Under the housing of a crane's control handle sits a ring that does two jobs: it stops the sliding grip at the top of its stroke, and it holds a sensor that sees the operator's hand. Datum: the handle's axis and the housing's flat floor, 84 across; heights run down.

The grip's neck, 36 across, slides up and down through the middle. Below the neck the grip has a shoulder 41 across, which rests 25 below the floor and must be stopped after rising 4. Assume a push of 200 N.

The sensor has an M5 barrel 12 long and a 7 mm head 2 high. It looks straight down, 25.5 from the axis, and its lead goes up through the floor. Three 2.9 × 9.5 tapping screws come down through the 3 mm floor on a 50 circle, at 60°, 180° and 300° from the sensor.

Knuckles touch it all day. Indoors; 200 a year.

The stroke fixes the height: 25 − 4 = 21. I turn the ring from black acetal. It takes tapping screws, stands the repeated knocks and needs no mould at 200 a year.

The bore is 36.6, so the neck runs with 0.3 all round when the ring sits true. Left to itself it may rub: the ring can shift 0.25 on its screws, in the floor's 3.4 holes, and the housing another 0.25 on its own M4 screws, in 4.5 holes. So slip three strips of 0.25 shim between neck and bore, tighten the housing's screws and draw the strips out. The grip's shoulder meets the lower face on a ring of about 210 mm², so a 200 N push gives about 1 MPa.

The outside is 62. That leaves 3 mm of wall outside the sensor's hole and 1.75 outside the pocket for its head. The last 5 mm taper in to 48 across, which takes the edge away from the knuckles.

The sensor screws into its M5 thread from above, before the ring goes under the floor. Its head sits in a pocket 7.5 wide and 4 deep, and its tip ends level with the start of the taper, a few millimetres inside its hole and away from the knuckles. The three pilot holes are 2.3 wide and 10 deep; the screws enter them by 6.5.

The model, in build123d:

```python
"""Sensor collar. z runs up from its lower face; the housing's floor is at z = 21, and the sensor is on the x axis."""

import math
from build123d import *

def circle_of(across, count, start=0):
    """Points evenly spaced on a bolt circle."""
    return [(across / 2 * math.cos(a), across / 2 * math.sin(a)) for a in (math.radians(start + 360 * k / count) for k in range(count))]


SENSOR_COLLAR, SENSOR_AT, SENSOR, COLLAR_SCREWS = (62, 21), (25.5, 0), (5, 12), circle_of(50, 3, 60)
COLLAR_PILOT = (2.3, 10)
SENSOR_SINK = (7.5, 4)
GRIP_NECK = 36
DOWN = (Align.CENTER, Align.CENTER, Align.MAX)


def outline(points, radius=0, plane=Plane.XY):
    """A closed sketch; a point with a third number is reached by an arc of that radius."""
    with BuildSketch(plane) as sketch:
        with BuildLine():
            for a, b in zip(points, points[1:] + points[:1]):
                RadiusArc(a[:2], b[:2], b[2]) if len(b) > 2 else Line(a[:2], b[:2])
        make_face()
        if radius:
            fillet(sketch.vertices(), radius)
    return sketch.sketch


def half_section(points, edge=0.5):
    """The (radius, height) section of a turned piece, drawn anticlockwise, with its square outside corners chamfered."""
    corners = []
    for a, b, c in zip(points[-1:] + points, points, points[1:] + points[:1]):
        come, go = Vector(b[:2]) - Vector(a[:2]), Vector(c[:2]) - Vector(b[:2])
        if edge and b[0] and len(b) == len(c) == 2 and come.normalized().cross(go.normalized()).Z > 0.9 and min(come.length, go.length) > 2.2 * edge:
            corners += [tuple(Vector(b) + way.normalized() * edge)[:2] for way in (-come, go)]
        else:
            corners.append(b)
    return outline(corners, plane=Plane.XZ)


def bore(d, depth):
    """A blind hole, downward from each active location."""
    Cylinder(d / 2, depth, align=DOWN, mode=Mode.SUBTRACT)


(d, height), hole = SENSOR_COLLAR, GRIP_NECK / 2 + 0.3
with BuildPart() as collar:
    revolve(half_section([(hole, 0), (d / 2 - 7, 0), (d / 2, 5), (d / 2, height), (hole, height)]), Axis.Z)
    with Locations(SENSOR_AT):
        Hole(SENSOR[0] / 2)  # M5
    with Locations((*SENSOR_AT, height)):
        bore(*SENSOR_SINK)
    with Locations(*[(*spot, height) for spot in COLLAR_SCREWS]):
        bore(*COLLAR_PILOT)

result = collar.part
```
